- A chiller's side panels are held along the top by a slot under the cover, one on each side. This part forms the slot's inner wall.
- Measure inward from the cover's outer side face and down from its top face. The cover is 1.2 mm steel, with a lip hanging 10 mm down at its outer edge.
- The panel's upper edge, with the flange of its grip behind it, fills the space from 1.5 to 3.9 mm inward and ends 3 mm below the top.
- That flange is 402 mm long, centred 317 mm behind the cabinet's front.
- The panel is fitted from below and must enter freely, with a powder coat on all faces.
- Lifting the machine by the grip can press the edge inward with 265 × 19 / 470 = 11 N.
- 800 are needed a year, two for each chiller.

A plain angle does this job: one leg lies flat under the cover and the other hangs down as the slot's wall. I laser cut it from 1.2 mm DC01 steel, the cover's own kind and thickness, so that it spot welds easily and is coated together with the cover.

The hanging leg is 10 mm deep. Set 4.6 mm in from the cover's side, it leaves a slot of 4.6 − 1.2 = 3.4 mm for 2.4 mm of panel and flange. That is 0.3 mm of play at the lip and 0.7 mm at the keeper, enough for the coats.

The flat leg is 15 mm wide. The bend takes 2.4 mm of it, so 12.6 mm is left for the weld spots.

At 360 mm long it stays within the grip's 402 mm flange and so faces the same thickness all along. The load hardly matters: 11 N at the leg's tip gives 11 × 10 / (360 × 1.2² / 6) = 1.3 MPa.

The part in build123d (millimetres):

```python
"""Keeper. With the cover's lip it makes a slot for the side panel's upper edge.

x = 0 is the wall's face in the slot, 4.6 in from the cover's side, and x runs outward.
z = 0 is the cover's underside, 1.2 below its top face; y = 0 is the middle of the length, 317 behind the cabinet's front.
"""

from build123d import *

UP = (0, 0, 1)
T = 1.2
LIP = 10
TOE = 15
KEEPER_L = 360
plane = Plane.XZ
line = [(0, -LIP), (0, 0), (-TOE, 0)]
start = -KEEPER_L / 2
end = KEEPER_L / 2
t = T

points = [Vector(point) for point in line]
lefts = [Vector(UP).cross(b - a).normalized() for a, b in zip(points, points[1:])]
backs = [point + (a + b) * t / (1 + a.dot(b)) for point, a, b in zip(points, lefts[:1] + lefts, lefts + lefts[-1:])]
with BuildPart() as strip:
    with BuildSketch(plane.offset(-end if plane == Plane.XZ else start)) as section:
        Polygon(*points, *backs[::-1], align=None)
        for point, back, a, b in zip(points[1:], backs[1:], lefts, lefts[1:]):
            for corner, radius in zip((point, back), (2 * t, t) if a.cross(b).Z > 0 else (t, 2 * t)):
                fillet(section.vertices().sort_by_distance(corner)[0], radius)
    extrude(amount=end - start, dir=plane.z_dir)

result = strip.part
```
